This part carries the blade motor of a robotic mower and slides up and down with it. Datum: the motor's mounting face, on the blade axis, z up.

The motor is 57 mm across and 76 mm high, with a 25 mm pilot and four M4 threads on a 40 mm circle, facing down. The blade hub, 48 mm across, turns 7.5 mm below the face.

Two upright 8 mm rods stand at x = 22 and -22, y = -54. A lift nut with a 13 mm shank sits between them at x = 0. Fixed stops meet the part beside the rods at z = 87.5 when the cutter is lowest and at z = 111.5 when highest; travel is 45 mm. The body passes through a 72 mm round hole in the floor, and a rubber bellows is tied round its foot.

Lift force is 470 N at most, motor torque 1 N m, cutter weight 17 N. The motor runs hot; wet grass hits the underside. 3,000 a year.

A deep cup with ears at its rim suits an injection mould: everything draws along the axis. Nylon with 30% glass keeps its stiffness beside a hot motor and slides on steel.

The body is 65 mm across at the foot and widens by half a degree, so it clears the 72 mm hole throughout. Walls are 3 mm. Inside, a 48 mm pad stands 1.5 mm high: the motor sits on it, and an O-ring round it keeps out water that enters by the pilot and screw holes. Floor and pad take 4.5 of the 7.5 mm above the hub. The heads of the motor's M4 screws have the other 3 mm: button heads, 2.2 mm high, clear the hub by 0.8 mm; cap heads, 4 mm high, would strike it.

The ears are 24 mm high and fill the space between the stops. The cutter's weight, 54 mm off the rods, tips them with only 0.9 N m, or 38 N at the ears' ends. One ear is round; the other is a slot, 9.4 mm along the line of the rods, so an error in their spacing cannot jam it. The round bore and the nut's seat are cored small, then drilled and reamed in one jig.

The model, in build123d:

```python
"""Motor cup; z = 0 is the underside of its floor, 4.5 mm below the motor's mounting face."""

import math
from build123d import *

WALL = 3.0
DRAFT = 1.0
CORNER = WALL / 2
SMALL_CORNER = 1.0
BOSS_D = 8.0
MOTOR_PAD = (48, 1.5)
CUP_R = 32.5
CUP_HIGH = 116
EAR_HIGH = 24
BLADE_MOTOR_CIRCLE = 20
ROD_D, SCREW_Y, EAR_SLOT = 8, -54, (9.4, 8.2)
RODS = [(s * x, y) for x, y in ((22, SCREW_Y), (32, -90)) for s in (1, -1)]  # from the blade's axis; the first two guide the cup, in line with the lift nut, so that the lift force does not tip it; the other two stand clear of it
NUT_D = 13


def tan(angle):
    return math.tan(math.radians(angle))


def polar(radius, angle):
    return radius * math.cos(math.radians(angle)), radius * math.sin(math.radians(angle))


def both(half, *middle):
    """A whole outline from its right half, and the corner that lies on the middle line before it."""
    return [*middle, *half, *[(-x, y, r) for x, y, r in reversed(half)]]


def oblong(x0, x1, y0, y1, radius):
    return [(x0, y0, radius), (x1, y0, radius), (x1, y1, radius), (x0, y1, radius)]


def outline_edges(corners, inset=0.0, z=0.0):
    """A counter-clockwise polygon (x, y, corner radius), moved in by inset."""
    bends = []
    for before, here, after in zip(corners[-1:] + corners[:-1], corners, corners[1:] + corners[:1]):
        u, v = Vector(here[0] - before[0], here[1] - before[1]).normalized(), Vector(after[0] - here[0], after[1] - here[1]).normalized()
        turn = math.atan2(u.cross(v).Z, u.dot(v))
        point = Vector(here[0], here[1], z) + Vector(-u.Y - v.Y, u.X + v.X) * (inset / (1 + u.dot(v)))
        radius = max(here[2] - inset * math.copysign(1, turn), 0.3) if len(here) > 2 and here[2] else 0
        reach = radius * abs(math.tan(turn / 2))
        bends.append((point - u * reach, point + (v - u).normalized() * radius * (1 / math.cos(turn / 2) - 1), point + v * reach) if radius else (point,))
    edges = []
    for bend, following in zip(bends, bends[1:] + bends[:1]):
        edges += [Edge.make_three_point_arc(*bend)] if len(bend) > 1 else []
        edges.append(Edge.make_line(bend[-1], following[0]))
    return edges


def outline(corners, inset=0.0):
    return Wire(outline_edges(corners, inset))


def flank(low, high):
    """The flat or conical face between two edges."""
    if low.geom_type == GeomType.LINE:
        return Face(Wire.make_polygon([low @ 0, low @ 1, high @ 1, high @ 0]))
    if math.dist(tuple(low.arc_center)[:2], tuple(high.arc_center)[:2]) > 1e-6:
        return Face.make_surface_from_curves(low, high)
    return Face.revolve(Edge.make_line(low @ 0, high @ 0), math.degrees(low.length / low.radius), Axis(low.arc_center, (0, 0, (low % 0).cross(low % 0.5).Z)))


def tiers(corners, *levels):
    """A solid through an outline at several levels (z, inset)."""
    rims = [outline_edges(corners, inset, z) for z, inset in sorted(levels)]
    sides = [flank(a, b) for low, high in zip(rims, rims[1:]) for a, b in zip(low, high)]
    return Solid(Shell([Face(Wire(rims[0])), *sides, Face(Wire(rims[-1]))])).fix()


def drafted(corners, z0, z1, inset=0.0, angle=DRAFT):
    """An outline at z0, narrowing toward z1."""
    return tiers(corners, (z0, inset), (z1, inset + abs(z1 - z0) * tan(angle)))


def cone(radius, z0, z1, at=(0, 0), angle=DRAFT):
    """A round of that radius at z0, narrowing toward z1 (widening, if the angle is negative)."""
    return Pos(at[0], at[1]) * spun([(0, z0), (radius, z0), (radius - abs(z1 - z0) * tan(angle), z1), (0, z1)])


def spun(profile, inset=0.0):
    """A profile (radius, z, corner radius) turned about z."""
    return Solid.revolve(Plane.XZ * Face(outline(profile, inset)), 360, Axis.Z)


def softened(solid, radius, above=None, below=None):
    """Rounds the edges of a body's roof (what looks up above a height) or floor."""
    way, level = (1, above) if below is None else (-1, below)
    roof = [f for f in solid.faces() if way * f.normal_at().Z > 0.3 and way * (f.center().Z - level) > 0]
    edges = [e for f in roof for e in f.edges()]
    return solid.fillet(radius, [e for e in edges if edges.count(e) == 1])


def inside_corners(part, where=lambda point: True):
    """The sharp edges in a piece's hollows; where: a test for the middle of each."""
    sides, corners = {}, []
    for face in part.faces():
        for edge in face.edges():
            sides.setdefault(edge, []).append(face)
    for edge, faces in sides.items():
        middle = edge @ 0.5
        if len(faces) == 2 and where(middle) and faces[0].normal_at(middle).cross(faces[1].normal_at(middle)).dot(edge % 0.5) < -0.3:
            corners.append(edge)
    return corners


def boss(at, tip, root, outside=BOSS_D):
    return cone(outside / 2, tip, root, at, -0.5)


def square(radius, turn=45):
    return [polar(radius, turn + 90 * k) for k in range(4)]


def centred(size, radius):
    return oblong(-size[0] / 2, size[0] / 2, -size[1] / 2, size[1] / 2, radius)


EARS = [(ROD_D + 0.1, RODS[0]), (NUT_D, (0, SCREW_Y))]  # reamed; the ear on the second rod has a slot, and only keeps the cup from turning


def cup_body(wall):
    return cone(CUP_R - wall, wall, CUP_HIGH, angle=-0.5)


drilled = True

low = CUP_HIGH - EAR_HIGH
shelf = both([(RODS[0][0] + 9, SCREW_Y - 10, 8), (28, 8, 0)])
with BuildPart() as cup:
    add([cup_body(0), drafted(shelf, CUP_HIGH, CUP_HIGH - WALL, 0, 2)])
    for diameter, (x, y) in EARS + [(EAR_SLOT[0], RODS[1])]:
        add(boss((x, y), low, CUP_HIGH - 1, diameter + 5))
        add(Rot(0, 0, math.degrees(math.atan2(y, x))) * drafted(oblong(CUP_R - 1, math.hypot(x, y) - diameter / 2 - 1, -1.2, 1.2, 0), CUP_HIGH - 1, low + 1))
    add(softened(cup_body(WALL), CORNER, below=CUP_HIGH), mode=Mode.SUBTRACT)
    fillet(inside_corners(cup.part), SMALL_CORNER)
    add(cone(MOTOR_PAD[0] / 2, WALL, WALL + MOTOR_PAD[1]))
    add([cone(d / 2, low, CUP_HIGH, at, 0) if drilled else cone(d / 2 - 0.7, low, CUP_HIGH, at, -0.6) for d, at in EARS], mode=Mode.SUBTRACT)
    add(Pos(RODS[1]) * drafted(centred(EAR_SLOT, ROD_D / 2), low, CUP_HIGH, 0, -0.6), mode=Mode.SUBTRACT)
    Hole(12.6)
    with Locations(*square(BLADE_MOTOR_CIRCLE)):
        Hole(2.25)

result = cup.part
```
